Two push keys on the nose of a small outdoor drone work the switches for power and return-home. Heights are from the top of the switch board, on the key's axis.

- The switch top is at 1.9 mm. It clicks at 3 N after 0.25 mm.
- The shell above has a 9.3 mm round hole. Its outer face is 4.57 mm up on the axis and slopes at 18°; the shell is about 1.04 mm thick, measured upright.
- The two positions mirror each other in heading, by 24° each way.
- The key must not rest on the switch, must not fall out, and must be easy to find by touch.
- Nothing but the board and the shell can hold it.
- 100,000 a year.

A key that needs no spring, guide or fastener can be one piece of moulded silicone. It is round, so the same piece turns 24° either way and serves both sides.

A skirt stands on the board and fills the hole with about 0.1 mm to spare all round. Its sloping face is 5.0 mm up on the axis, 0.4 mm proud of the shell. Its foot widens to 10.4 mm, up to 1.6 mm below that face and about 0.1 mm short of the shell's underside, so the shell traps it.

The top is a 0.6 mm web inside the skirt. It carries a 5.4 mm button that stands 0.6 mm proud, for the finger to find. The web bends and the skirt stays still.

A 2.4 mm plunger under the button ends 2.3 mm above the board. That leaves 0.4 mm to the switch at rest, so a click takes 0.65 mm of travel. The mould's core fills the skirt and forms the plunger.

The part in CadQuery (millimetres):

```python
"""Key. A blue silicone key, whose face slopes with the nose. Its raised middle hangs in a thin web."""

import cadquery as cq

DRAFT = 0.8
PLAY = 0.1
SEAM = 43
KEY_D = 9
KEY_TOP = 49.8
KEY_SLOPE = 18
KEY_BUTTON, KEY_PROUD, KEY_WEB = 5.4, 0.6, 0.6
DECK_T = 1
DECK = SEAM + DECK_T
KEY_BOARD_T = 0.8
KEY_SWITCH_H = 1.9
KEY_GAP = 0.4

height = KEY_TOP - DECK - KEY_BOARD_T


def up_to(d, below, draft=DRAFT):
    """A round column from the board up to a sloping plane, below the key's face."""
    column = cq.Workplane("XY").circle(d / 2).extrude(2 * height, taper=draft)
    above = (
        cq.Workplane("XY", origin=(0, 0, height - below))
        .transformed(rotate=(KEY_SLOPE, 0, 0))
        .rect(4 * height, 4 * height)
        .extrude(2 * height)
    )
    return column.cut(above)


plunger = (
    cq.Workplane(cq.Plane(origin=(0, 0, height - PLAY), xDir=(1, 0, 0), normal=(0, 0, -1)))
    .circle(2.4 / 2)
    .extrude(height - PLAY - KEY_SWITCH_H - KEY_GAP, taper=DRAFT)
)

result = (
    up_to(KEY_D + 0.15, 0)
    .union(up_to(KEY_D + 1.4, 1.6))
    .cut(up_to(KEY_D - 1.6, KEY_WEB))
    .union(up_to(KEY_BUTTON, -KEY_PROUD, 0).cut(up_to(KEY_D, KEY_WEB)))
    .union(plunger)
)
```
